Hold-down for the battery of an indoor robot, 600 a year.

Datum: the chassis floor under the battery's middle. The battery is 197 mm along x, 166 along y and 170 high, and weighs 6.2 kg. It rests on foam that settles to 3.7 mm. A second foam pad, 5 mm thick, lies on top and should be squeezed by about a third. Frame tubes already stop the battery along x.

Threads in the floor: four M4, at x = ±15, y = ±99. On the battery's top, two terminals at (±70, 58) and a socket at (70, -58), all up to 16 mm in diameter, must stay free.

In a van, allow three times the battery's weight upward, 180 N. A hard stop pushes it along y with 25 N. A mechanic must get the battery out from above with one hand tool.

One strap over the battery, along y, does both jobs: its top holds the battery down and its legs stop it fore and aft. At 50 mm wide it passes between the terminals, which begin at x = ±62.

The battery's top is at 173.7 mm. An inside height of 177 mm leaves 3.3 mm for the pad, a squeeze of 34%. The legs are 168 mm apart inside, 1 mm clear on each side, so the strap lifts off freely.

I bend it from 50 x 3 mm flat bar in S235. That needs no blank, and the edges come finished. Lifting with 180 N, spread over the 168 mm span, bends the top with 3.8 N m, or about 50 MPa. Feet of 24 mm turn outward, each with two holes 15 mm from the leg's inner face, where a driver reaches the screws from above. The holes are drilled after bending, so that they match the floor.

The model, in FreeCAD:

```python
"""Battery strap."""

import math

import FreeCAD as App
import Part
from FreeCAD import Vector

BATTERY = (197, 166, 170)
PAD_GAPS = (3.7, 3.3)
STRAP_W, STRAP_T, STRAP_FOOT, STRAP_HOLE, STRAP_PITCH = 50, 3, 24, 15, 30  # flat bar
STRAP_SPAN, STRAP_H = BATTERY[1] + 2, BATTERY[2] + sum(PAD_GAPS)
CLEAR = {3: 3.4, 4: 4.5, 5: 5.5, 6: 6.6, 8: 9}  # ISO 273 clearance holes


def folded(points, t, r):
    """Section of a folded strip: one face runs through the points, the metal lies to its left, r is the inside radius."""
    corners = [Vector(0, y, z) for y, z in points]
    ways = [(b - a).normalize() for a, b in zip(corners, corners[1:])]
    edges, ends = [], []
    for shift in (0, t):
        left = [Vector(0, -w.z, w.y) * shift for w in ways]
        first = at = corners[0] + left[0]
        for k, (a, b) in enumerate(zip(ways, ways[1:])):
            turn = math.atan2(a.cross(b).x, a.dot(b))
            back = (r + t if turn > 0 else r) * math.tan(abs(turn) / 2)
            start, end = corners[k + 1] - a * back + left[k], corners[k + 1] + b * back + left[k + 1]
            radius = r + t - shift if turn > 0 else r + shift
            centre = start + Vector(0, -a.z, a.y) * math.copysign(radius, turn)
            middle = centre + ((start + end) * 0.5 - centre).normalize() * radius
            edges += [Part.makeLine(at, start), Part.Arc(start, middle, end).toShape()]
            at = end
        edges.append(Part.makeLine(at, corners[-1] + left[-1]))
        ends.append((first, corners[-1] + left[-1]))
    edges += [Part.makeLine(a, b) for a, b in zip(*ends)]
    return Part.Face(Part.Wire(Part.sortEdges(edges)[0]))


leg, top = STRAP_SPAN / 2, STRAP_H
section = folded([(-leg - STRAP_FOOT, 0), (-leg, 0), (-leg, top), (leg, top), (leg, 0), (leg + STRAP_FOOT, 0)], STRAP_T, STRAP_T)
strap = section.translated(Vector(-STRAP_W / 2, 0, 0)).extrude(Vector(STRAP_W, 0, 0))
holes = [
    Part.makeCylinder(CLEAR[4] / 2, STRAP_T + 2, Vector(x, y, -1))
    for x in (-STRAP_PITCH / 2, STRAP_PITCH / 2)
    for y in (-leg - STRAP_HOLE, leg + STRAP_HOLE)
]

result = strap.cut(holes)
Part.show(result)
```
